- Presses a microswitch at one end of a valve's quarter turn. Each valve has two, one for shut and one for open, so 6,000 are needed a year.
- Datum: the shaft's axis. The shaft has a spline of 44 teeth, module 0.3, 13.8 mm over the tips and 2.5 mm long, beside a smooth 12.4 mm waist.
- To set the switch, a fitter pushes the cam along onto the waist, turns it and lets a spring return it. Spring and retaining clip are both 16 mm outside, one on each face.
- The switch's straight steel lever is 4 mm wide and pivots 19.2 mm from the axis; its face lies 1 mm off the pivot's centre. At rest that face is 8.5 mm from the axis. It must turn 5 degrees at one end of travel and be at rest 90 degrees away.
- The switch's case begins 13 mm from the axis.
- A million cycles, dry, at 0 to 60 °C.

One shape has to serve both switches, so the cam is the same either way up and its spline alone sets the angle. It is moulded in acetal, which slides on the steel lever without grease. At 6,000 a year the mould also saves cutting a toothed bore in each.

- **Heel:** 8.5 mm radius, the lever's rest position. It leaves 1.5 mm of wall outside the teeth, and its 17 mm face carries the 16 mm spring and clip.
- **Nose:** a 2.5 mm radius centred 8.5 mm out, so it peaks at 11 mm. Five degrees of lever needs about 9.9 mm; the rest allows for setting in steps of 8.2 degrees. It clears the switch's case by 2 mm.
- **Return:** the nose lifts the lever only within 45 degrees of it, since cos 45° = (8.5 - 2.5) / 8.5. After a quarter turn the lever is back on the heel.
- **Thickness:** 3.5 mm, so 1 mm always lies over the waist. Less the chamfer, 0.6 mm of it guides the cam.
- **Bore:** both mouths are chamfered 0.4 mm deep to find the spline again.

The part in FreeCAD (millimetres):

```python
"""Switch cam. Pushed off its spline against the spring, it is turned to set the switch."""

import FreeCAD as App
import Part
from FreeCAD import Vector
from math import acos, cos, degrees, pi, radians, sin, tan

LEAD_IN = 30
TRIP_T = 3.5
TRIP_R = 8.5
TRIP_NOSE = (8.5, 2.5)
SPLINE = (0.3, 44)
SPLINE_LEAD = 0.5
WAIST_D = 12.4


def polar(r, angle):
    return Vector(r * cos(radians(angle)), r * sin(radians(angle)), 0)


def lead_in(mouth, inward, d, length):
    """The cone that chamfers a mouth of the bore, to lead the cam back onto its spline."""
    return Part.makeCone(d / 2 + length * tan(radians(LEAD_IN)), d / 2, length, mouth, inward)


def gear(module, teeth, backlash, tip, root):
    """Involute outline, 20 degrees, with a tooth on +x."""
    r = module * teeth / 2
    base, top, foot = r * cos(radians(20)), r + tip * module, r - root * module
    involute = lambda at: degrees(tan(acos(base / at)) - acos(base / at))
    half = lambda at: degrees((pi * module - 2 * backlash) / 4 / r) + involute(r) - involute(at)
    radii = [foot + (top - foot) * k / 4 for k in range(5)]
    pitch = 360 / teeth
    edges = []
    for k in range(teeth):
        mid = k * pitch
        rise = Part.BSplineCurve()
        rise.interpolate([polar(at, mid - half(at)) for at in radii])
        fall = Part.BSplineCurve()
        fall.interpolate([polar(at, mid + half(at)) for at in reversed(radii)])
        edges += [
            rise.toShape(),
            Part.Arc(polar(top, mid - half(top)), polar(top, mid), polar(top, mid + half(top))).toShape(),
            fall.toShape(),
            Part.Arc(
                polar(foot, mid + half(foot)),
                polar(foot, mid + pitch / 2),
                polar(foot, mid + pitch - half(foot)),
            ).toShape(),
        ]
    return Part.Face(Part.Wire(edges))


reach, nose = TRIP_NOSE
a = degrees(acos((TRIP_R - nose) / reach))
centre = Vector(reach, 0, 0)
p1, p2 = polar(TRIP_R, a), polar(TRIP_R, -a)
p3, p4 = centre + polar(nose, -a), centre + polar(nose, a)
outline = Part.Wire([
    Part.Arc(p1, Vector(-TRIP_R, 0, 0), p2).toShape(),
    Part.LineSegment(p2, p3).toShape(),
    Part.Arc(p3, Vector(reach + nose, 0, 0), p4).toShape(),
    Part.LineSegment(p4, p1).toShape(),
])

part = Part.Face(outline).extrude(Vector(0, 0, TRIP_T))
part = part.cut(gear(*SPLINE, -0.05, 1.2, 1.1).extrude(Vector(0, 0, TRIP_T)))
for z, inward in ((0, Vector(0, 0, 1)), (TRIP_T, Vector(0, 0, -1))):
    part = part.cut(lead_in(Vector(0, 0, z), inward, WAIST_D, SPLINE_LEAD))

result = part
Part.show(result)
```
